Two of these rings keep a motor's rotor at the right distance from its ball bearings. Measure from the rotor's end face.
- The bearing's inner ring starts at 3.0 mm. It is 8.5 mm across; the fixed shield begins at 8.7 mm and must not be touched.
- The shaft is 5.006 mm, and swells to 5.15 mm within the last 0.3 mm before the rotor.
- The ring slips on by hand and turns with the shaft at up to 600 rpm.
- Axial load is 12 N in service. A push on the shaft flattens the spring washer behind the rear bearing at 22 N; a harder push goes on through the bearing and may load the ring too.
- The bearing's inner ring is a press fit on the shaft, at most 0.017 mm tight, and is pushed on until it meets this ring.
- Dry air inside a warm motor.
- 200,000 a year.

The load in service is small: 22 N on about 24 mm² is 0.9 N/mm², and a push of 100 N would give about 4 N/mm². The most comes when the bearing is pressed on. At its tightest it grips the shaft with about 163 N/mm² over 79 mm², which at a friction of 0.12 takes about 1.5 kN. If all of that landed on the ring, it would be 63 N/mm² for a moment. A moulded ring of PA6-GF30, which bears well over 100 N/mm² when dry, carries that, and at 200,000 a year it costs less than a turned one. The glass limits creep, which matters because the length sets the rotor's place.

The length is 3.0 mm. The bore is 5.3 mm, which clears the 5.15 mm swelling and slips on without force. The outside is 7.8 mm at the rotor and about 7.7 mm at the bearing, so the ring bears only on the inner ring and stays clear of the shield. The taper is the mould's draft, 1° outside and 0.5° in the bore.

CAD program (CadQuery, mm):

```python
"""Spacer."""

import cadquery as cq

BEARING_W = 5
SPACER_D, SPACER_BORE = 7.8, 5.3
ROTOR_END_GAP = 0.3  # from the rotor to the motor's front cap; 0.5 is left to the rear cap, of which a push on the shaft takes 0.2
FRONT_L = 7.6
SPIGOT_H = 1.1
LINER_DRAFT = 0.5
MOULD_DRAFT = 1
FRONT_BEARING_AT = 1
ROTOR_AT = FRONT_L + SPIGOT_H + ROTOR_END_GAP
SPACER_L = ROTOR_AT - FRONT_BEARING_AT - BEARING_W

bore = cq.Workplane("XY").circle(SPACER_BORE / 2).extrude(SPACER_L, taper=-LINER_DRAFT)
spacer = cq.Workplane("XY").circle(SPACER_D / 2).extrude(SPACER_L, taper=MOULD_DRAFT).cut(bore)

result = spacer
```
